- The moving table of a rail axis: a desktop arm bolts on top, wheels and belt holder hang below.
- Datum: plate's middle, underside.
- Arm: flat base, 160 square, four M5 screws at (±40, ±30). 50 N, acting up to 50 off centre.
- Wheels: four M5 axles at (±48, ±50), with button heads 2.75 high. Those at y = -50 pass through eccentric spacers, 10 across flats, with collars 7.12 in diameter and 2.5 long.
- Belt holder below: M3 threads at x = ±40 and ±52, y = 0, for cap screws with heads 3 high; locating pegs 4.7 in diameter at (-20, -15.5) and (20, 15.5).
- Bracket for a cable chain below: two M5 screws at (±24, 50).
- Nothing may stand above the arm's mounting face.
- 200 a year, indoors.

Flatness on top and many holes in true position decide this piece: a laser-cut 6061 blank, with recess, edge and every hole milled in one clamping.

It is 120 mm square and 6 mm thick. Strength isn't the reason. With the load 50 mm off centre one wheel pair carries a little more than the whole 50 N, and even all 50 N at mid-span between axles 100 mm apart gives under 3 MPa at the middle line. Thickness is needed for sunk heads: axle counterbores are 3 mm deep and those for the M3 screws 3.2 mm, so all heads lie below the arm's base. The 3 mm left under the axle heads holds the eccentrics' 2.5 mm collars.

The row at y = 50 has 5.1 mm holes; the row at y = -50 has 7.2 mm holes, in which the eccentrics turn. Each row has five holes at 24 mm pitch, and the first also takes the chain bracket. There are 22 M5 threads on top; the arm uses the four at (±40, ±30). There is a shallow 32 mm square recess in the middle.

CAD program (FreeCAD, mm):

```python
"""Carriage plate."""

import FreeCAD as App
import Part
from FreeCAD import Vector

M3_CLEAR = 3.4
PLATE_W, PLATE_T, PLATE_R, PLATE_EDGE = 120, 6, 5, 0.5
RECESS_W, RECESS_DEPTH, RECESS_R = 32, 1.5, 3.5
AXLE_PITCH, AXLE_Y, AXLE_HOLE, AXLE_BORE, AXLE_SINK = 24, 50, 5.1, 10.5, 3
AXLE_ROW = [k * AXLE_PITCH for k in range(-2, 3)]
ARM_HOLES = [(x, s * y) for s in (-1, 1) for y, row in ((10, (-30, -10, 10, 30)), (30, (-40, -20, 0, 20, 40)), (20, (-50, 50))) for x in row]
ARM_THREAD = 5  # M5, on a 20 mm pitch, for the arm's base
ECCENTRIC_HOLE = 7.2
ECCENTRIC_BORE = 11.5
ANCHOR_SCREWS, ANCHOR_BORE, ANCHOR_SINK = (-52, -40, 40, 52), 6.2, 3.2
ANCHOR_PEGS = ((-20, -15.5), (20, 15.5))


def rounded_box(width, height, radius, z):
    box = Part.makeBox(width, width, height, Vector(-width / 2, -width / 2, z))
    return box.makeFillet(radius, [e for e in box.Edges if e.BoundBox.ZLength > height / 2])


def hole(x, y, diameter):
    return Part.makeCylinder(diameter / 2, PLATE_T + 2, Vector(x, y, -1))


def counterbore(x, y, diameter, bore, sink):
    head = Part.makeCylinder(bore / 2, sink + 1, Vector(x, y, PLATE_T - sink))
    return hole(x, y, diameter).fuse(head)


plate = rounded_box(PLATE_W, PLATE_T, PLATE_R, 0)
plate = plate.makeChamfer(PLATE_EDGE, [e for e in plate.Edges if e.CenterOfMass.z > PLATE_T - 0.01])
plate = plate.cut(rounded_box(RECESS_W, RECESS_DEPTH + 1, RECESS_R, PLATE_T - RECESS_DEPTH))

cutters = [counterbore(x, AXLE_Y, AXLE_HOLE, AXLE_BORE, AXLE_SINK) for x in AXLE_ROW]
cutters += [counterbore(x, -AXLE_Y, ECCENTRIC_HOLE, ECCENTRIC_BORE, AXLE_SINK) for x in AXLE_ROW]
cutters += [counterbore(x, 0, M3_CLEAR, ANCHOR_BORE, ANCHOR_SINK) for x in ANCHOR_SCREWS]
cutters += [hole(x, y, AXLE_HOLE) for x, y in ANCHOR_PEGS]
cutters += [hole(x, y, ARM_THREAD) for x, y in ARM_HOLES]

result = plate.cut(cutters).removeSplitter()
Part.show(result)
```
